At the end of its runway a crane hits a flat stop at 40 m/min, and this part has to absorb 2.0 kJ without passing on more than 80 kN. It must recover by itself.

It sits on a plastic base 102 mm across, whose front lies 18 mm from the crane's end face. The base's plate is 4 mm thick and has eight 4 mm holes at radius 28, with open pockets behind them. At the plate's back each hole widens into a half-round hollow, 6 mm across and centred on the back face. There is no other fixing.

At rest it may be 115 mm wide and reach 160 mm from the end face. The complete crane unit is lifted by hand, so keep it light. 10,000 a year.

A long stroke keeps the force down, so I use cellular polyurethane, which can shorten by 70 mm out of 100. The mean force is then 2,000 J / 0.07 m = 29 kN. Foam stiffens toward the end; I allow for 70 kN, to be proved by test.

A charge foams up in a shut mould directly on the base. It runs through the eight holes and forms a 6 mm head behind each, which holds the buffer on. The body tapers from 103 to 95 mm so that it leaves the mould, and the nose edge is rounded to 3 mm. The nose carries 37 low domes, 4 mm high. With them the buffer reaches 122 mm from the end face.

CAD program (CadQuery, mm):

```python
"""Buffer."""

import cadquery as cq

BASE_FRONT = 18
BASE_WALL = 4
BASE_RIBS = 8
KEY_AT = 28
KEY_D = 4
KEY_HEAD = 6
FOAM_D, NOSE_D, FOAM_L, NOSE_R, BUMP_R = 103, 95, 100, 3, 4.5
BUMP_RINGS = [(40, 18), (27, 12), (14, 6)]


def foam_keys():
    """The foam runs through holes in the base's plate and forms a head behind each."""
    back = cq.Workplane("XY", origin=(0, 0, BASE_FRONT - BASE_WALL))
    stems = back.polarArray(KEY_AT, 0, 360, BASE_RIBS).circle(KEY_D / 2).extrude(BASE_WALL)
    heads = back.polarArray(KEY_AT, 0, 360, BASE_RIBS).sphere(KEY_HEAD / 2)
    return stems.union(heads)


nose = BASE_FRONT + FOAM_L
foam = (
    cq.Workplane("XZ")
    .polyline([(0, BASE_FRONT), (FOAM_D / 2, BASE_FRONT), (NOSE_D / 2, nose), (0, nose)])
    .close()
    .revolve(360, (0, 0), (0, 1))
    .edges(">Z")
    .fillet(NOSE_R)
)
for radius, count in BUMP_RINGS + [(0, 1)]:
    bumps = (
        cq.Workplane("XY", origin=(0, 0, nose - 0.5))
        .polarArray(radius, 180 / count, 360, count)
        .sphere(BUMP_R)
    )
    foam = foam.union(bumps)

result = foam.union(foam_keys())
```
